On a drone's roof sits an obstacle sensor: four infrared emitters look out to the sides and one receiver listens upward. This is the upper half of its housing. 200,000 a year.

Datum: middle of the split between the halves; y to the tail, z up.

- Lower half: meets at z = 0. Half width 10.9 at y = -14.5, 11.1 at y = 6, 8.6 at y = 15.
- Board: top face at z = -1.9, to be held down. Two 1.4 mm screws come up through it at (5.2, -9) and (-5.4, 8.6) and reach z = 1.35.
- Emitters: 2.5 mm lenses on the split plane, facing front and back at x = 0 and left and right at y = 1.5.
- Receiver: with its leads 5.6 mm wide and from y = -2.6 to 5.6, top at z = 5.05. Its 4 mm lens looks up from the datum's centre to z = 7.05.
- No emitter light may reach the receiver inside the housing.
- Dry use, handling loads.

Stray light decides this part. It is opaque dark ABS, and a four-sided well hangs from the roof down to the board, round the receiver and its leads. Inside it is 7 x 9.7 mm, so the receiver sees only what returns through the hole on top. That hole is 4.2 mm across and flares outward.

The split runs through the emitters' axes, so each 2.7 mm port is half in this piece and half in the lower one. Neither mould needs a side pull for them. A nozzle frames the front port and rings frame the side ones. The front face does need a side pull: it is sunk about 0.4 mm inside a rim, and above the nozzle this recess is shut in between nozzle and rim, so steel can leave it neither upward nor downward. A slide that draws forward must form it, together with the nozzle's outside.

The roof is 1 mm thick and rises from 5.2 mm at the front to 6.8 mm, then falls again to the tail. Two 3.2 mm bosses end on the board's top face, so the same screws close the housing and clamp the board. Their 1.1 mm pilots take 3.2 mm of each screw. Less the 0.3 mm lead-in and the screw's 1.1 mm point, 1.8 mm of that is full thread. With ABS at 20 MPa in shear, π x 1.4 x 1.8 x 20 gives about 160 N, ample for handling.

CAD program (CadQuery, mm):

```python
"""Pod cover. Opaque; the well stands on the board, so that the receiver sees only what comes back through the hole on top."""

import math
import cadquery as cq

WALL = 0.95
DRAFT = 0.6
SMALL_PILOT = 1.1
SMALL_BOSS = 3.2
POD_SIDE_PORT = 1.5
PORT_D = 2.7
POD_ROWS = [(-14.5, 10.9, 5.2, 5.3), (6, 11.1, 6.8, 5.3), (15, 8.6, 5.2, 5.0)]
POD_WALL = 1
POD_BOARD_TOP = -1.9
POD_SCREWS = ((5.2, -9), (-5.4, 8.6))
WELL = (-3.5, 3.5, -3.1, 6.6)  # it shuts the receiver off from the emitters


def tan(degrees):
    return math.tan(math.radians(degrees))


def pod_form(wall=0):
    """The upper half of the pod, or the room in it."""
    rim = -0.3 if wall else 0
    r = 4.7 - wall
    sections = []
    for y, half, top, _ in POD_ROWS:
        h, foot, shoulder = top - wall, half - wall, half - wall - 0.25
        lean = math.atan2(0.25, h - rim)
        back = r * math.tan((math.pi / 2 - lean) / 2)
        u, v = shoulder + back * math.sin(lean), h - back * math.cos(lean)
        sections.append(
            cq.Workplane("XZ", origin=(0, y, 0))
            .moveTo(foot, rim)
            .lineTo(u, v)
            .tangentArcPoint((shoulder - back, h), relative=False)
            .lineTo(back - shoulder, h)
            .tangentArcPoint((-u, v), relative=False)
            .lineTo(-foot, rim)
            .close()
            .val()
        )
    front, back = POD_ROWS[0][0] + 1.6 * wall + 0.01, POD_ROWS[-1][0] - 1.15 * wall - 0.01
    ends = (
        cq.Workplane("YZ")
        .polyline([(front, -1), (back, -1), (back - 0.4, 8), (front + 0.2, 8)])
        .close()
        .extrude(12, both=True)
    )
    return cq.Workplane(obj=cq.Solid.makeLoft(sections, True)).intersect(ends)


def pod_half():
    front, half, top, bottom = POD_ROWS[0]
    recess = (
        cq.Workplane("XZ", origin=(0, front - 1, (top - bottom) / 2))
        .rect(2 * (half - 1.1), top + bottom - 2.2)
        .extrude(-1.5)
        .edges("|Y")
        .fillet(3.7)
    )
    front_boss = (
        cq.Workplane("XY")
        .polyline([(0, front + 1), (2.55, front + 1), (2.4, front - 2.6), (0, front - 2.6)])
        .close()
        .revolve(360, (0, 0, 0), (0, 1, 0))
        .faces("<Y")
        .edges()
        .fillet(0.3)
    )
    side_boss = (
        cq.Workplane("XY", origin=(0, POD_SIDE_PORT, 0))
        .polyline([(half - 0.9, 0), (half - 0.9, 2.9), (half + 1.1, 2.7), (half + 1.1, 0)])
        .close()
        .revolve(360, (0, 0, 0), (1, 0, 0))
        .faces(">X")
        .edges()
        .fillet(0.4)
    )
    below = cq.Workplane("XY").box(40, 50, 4, centered=(True, True, False)).translate((0, 0, -4))
    return (
        pod_form()
        .cut(recess)
        .union(front_boss)
        .union(side_boss)
        .union(side_boss.mirror("YZ"))
        .cut(below)
        .cut(pod_form(POD_WALL))
        .cut(cq.Workplane("XZ").circle(PORT_D / 2).extrude(20, both=True))
        .cut(cq.Workplane("YZ").center(POD_SIDE_PORT, 0).circle(PORT_D / 2).extrude(15, both=True))
    )


def well_block(margin, draft):
    """The well's outline moved outward by margin, from the board up; it narrows by the draft, or widens if that is negative."""
    x0, x1, y0, y1 = WELL
    w, h = x1 - x0 + 2 * margin, y1 - y0 + 2 * margin
    height = 7 - POD_BOARD_TOP
    d = 2 * height * tan(draft)
    return (
        cq.Workplane("XY", origin=((x0 + x1) / 2, (y0 + y1) / 2, POD_BOARD_TOP))
        .rect(w, h)
        .workplane(offset=height)
        .rect(w - d, h - d)
        .loft(ruled=True)
    )


room = pod_form(WALL / 2).union(
    cq.Workplane("XY").box(20, 24, 4, centered=(True, True, False)).translate((0, 0, -3))
)
cover = pod_half()

# screw bosses
height = 7 - POD_BOARD_TOP
for x, y in POD_SCREWS:
    boss = cq.Solid.makeCone(
        SMALL_BOSS / 2, SMALL_BOSS / 2 + height * tan(DRAFT), height, cq.Vector(x, y, POD_BOARD_TOP)
    )
    cover = cover.union(cq.Workplane(obj=boss).intersect(room))

# well
cover = cover.union(well_block(1.1, -DRAFT).cut(well_block(0, DRAFT)).intersect(room))

# cored pilot holes with a lead-in at the mouth
r = SMALL_PILOT / 2
tip = r - (3.4 - POD_BOARD_TOP) * tan(DRAFT)
for x, y in POD_SCREWS:
    pilot = (
        cq.Workplane("XZ", origin=(x, y, 0))
        .polyline([(0, POD_BOARD_TOP), (r + 0.2, POD_BOARD_TOP), (r, POD_BOARD_TOP + 0.3), (tip, 3.4), (0, 3.4)])
        .close()
        .revolve(360, (0, 0, 0), (0, 1, 0))
    )
    cover = cover.cut(pilot)

# hole on top
window = (
    cq.Workplane("XZ")
    .polyline([(0, 4), (2.1, 4), (2.1, 5.7), (2.9, 6.9), (0, 6.9)])
    .close()
    .revolve(360, (0, 0, 0), (0, 1, 0))
)
result = cover.cut(window)
```
